- Crews lift a 7 kg drone battery straight up by this part, with gloved fingers, many times a day.
- It stands on the flat top of the battery's plastic head.
- From the middle of that top: 4.5 mm holes at ±68 mm, open from below before the head is fitted; the wall is 2.4 mm thick.
- Between them the head has a finger well, 100 × 70 mm at its mouth and 14 mm deep.
- Load: 210 N upward, a jerk of three times the weight.
- Outdoors, with rain and chemical residue.
- 16,000 a year.

Fingers need depth more than height, so the grip uses the well beneath it. An opening 13 mm high above the well's 14 mm gives 27 mm for a glove, while the grip stands only 24 mm tall.

I mould it in glass-filled nylon as a shell of 2.5 mm, open underneath: the mould then pulls straight off, and no thick bar can sink. Over the fingers this leaves a channel about 24 mm wide and 11 mm high. With 210 N in the middle of the 136 mm between screws, it bends with 7.1 N m; a section modulus near 140 mm³ makes that about 50 MPa.

Each foot has a boss with a 3.45 mm hole, 11.5 mm deep. Tapping screws of 4.2 × 13 mm come up through the head and hold 10.6 mm of thread, so nothing catches the glove on top.

CAD program (CadQuery, mm):

```python
"""Battery grip."""

import cadquery as cq

PIN_DRAFT = 0.6
GRIP_HIGH = 24
GRIP_X = 68


def arch(foot, top, high, radius):
    """A symmetric arch along Y, with its two upper edges rounded."""
    return (
        cq.Workplane("XZ", origin=(0, 20, 0))
        .polyline([(foot, -1), (top, high), (-top, high), (-foot, -1)])
        .close()
        .extrude(40)
        .edges("|Y and >Z")
        .fillet(radius)
    )


def battery_grip_body(wall=0):
    sides = cq.Workplane("XY").rect(170, 26 - 2 * wall).extrude(30, taper=3)
    return arch(82 - wall, 64 - 0.5 * wall, GRIP_HIGH - wall, 22 - wall).intersect(sides)


def finger_gap():
    return arch(58, 48, 13, 10)


pin_spots = [(GRIP_X, 0), (-GRIP_X, 0)]

pins = (
    cq.Workplane(cq.Plane(origin=(0, 0, 20), xDir=(1, 0, 0), normal=(0, 0, -1)))
    .pushPoints(pin_spots)
    .circle(9 / 2)
    .extrude(20, taper=PIN_DRAFT)
    .intersect(battery_grip_body(1))
)

pin_holes = (
    cq.Workplane("XY")
    .pushPoints(pin_spots)
    .circle(3.45 / 2)
    .extrude(11.5, taper=PIN_DRAFT)
)

result = (
    battery_grip_body()
    .cut(battery_grip_body(2.5))
    .cut(finger_gap())
    .union(pins)
    .cut(pin_holes)
)
```
